The control console of a concrete screed is bolted between two welded steel uprights. Welding leaves a gap on each side, nominally 3 mm, but anything from 1.5 to 4.8 mm. Design the part that fills it.

- Two M10 bolts pass through upright, gap and console wall on each side, 45 mm apart.
- The console's wall is 3 mm aluminium and must not be drawn out of shape when they are tightened.
- With an operator leaning 500 N on the handles, each bolt holds about 1.8 kN across the gap.
- The console can be moved to other heights, and the part moves with it.
- Outdoors, wet.
- One per side, 300 a year.

The gap varies with each weldment, so the answer is a flat piece whose thickness can be chosen at assembly. I draw it in 3.04 mm sheet, the nominal gap. The same outline can be cut from other gauges between 1.52 and 4.76 mm.

It is laser cut from 5052 aluminium, which needs no coating outdoors, so its thickness stays that of the sheet.

The outline is a 15 mm radius round each bolt, joined by straight sides: 75 × 30 mm in all. That supports the console's wall under the whole of each nut, so tightening clamps the stack and doesn't bend the wall.

Both holes are 11 mm and closed. One piece serves both bolts, so it can't turn or drop out while the console is clamped.

CAD program (build123d, mm):

```python
"""Console shim. Slips in between console and upright, and is x = 0 at its middle."""

import math
from build123d import *

Z = Vector(0, 0, 1)


def tan(degrees):
    return math.tan(math.radians(degrees))


GA11 = 3.04
CLEAR = {3: 3.4, 5: 5.5, 6: 6.6, 8: 9, 10: 11, 12: 13.5}  # ISO 273, medium
CONSOLE_BOLTS = [(30, -42), (75, -42)]
CONSOLE_SHIM = GA11  # of the gauge that fills the gap as welded, 1.52 to 4.76


def lobe(centre, radius):
    """A corner of an outline that wraps round a circle."""
    return (*centre, radius, "lobe")


def outline(*corners):
    """A face through corners: (a, b) is sharp, (a, b, r) is rounded, lobe() goes round a hole."""
    spots = [Vector(c[0], c[1]) for c in corners]
    hand = math.copysign(1, sum(a.cross(b).Z for a, b in zip(spots, spots[1:] + spots[:1])))
    radii = [c[2] if len(c) == 4 else 0 for c in corners]
    lines = []
    for a, b, ra, rb in zip(spots, spots[1:] + spots[:1], radii, radii[1:] + radii[:1]):
        way, lean = (b - a).normalized(), (ra - rb) / (b - a).length
        out = way * lean + way.cross(Z) * (hand * math.sqrt(1 - lean**2))
        lines.append([a + out * ra, b + out * rb, Z.cross(out) * hand])
    arcs = []
    for corner, before, after in zip(corners, lines[-1:] + lines, lines):
        if len(corner) == 3:
            back = corner[2] * tan(abs(before[2].get_angle(after[2])) / 2)
            before[1], after[0] = before[1] - before[2] * back, after[0] + after[2] * back
        if len(corner) > 2:
            arcs.append(Edge.make_tangent_arc(before[1], before[2], after[0]))
    return Face(Wire.combine(arcs + [Edge.make_line(a, b) for a, b, _ in lines if (b - a).length > 1e-6])[0])


def holes(d, *spots):
    with Locations(*spots):
        Circle(d / 2, mode=Mode.SUBTRACT)


(front, level), (rear, _) = CONSOLE_BOLTS
with BuildPart() as p:
    with BuildSketch(Plane.YZ):
        add(outline(lobe((front, level), 15), lobe((rear, level), 15)))
        holes(CLEAR[10], *CONSOLE_BOLTS)
    extrude(amount=CONSOLE_SHIM / 2, both=True)

result = p.part
```
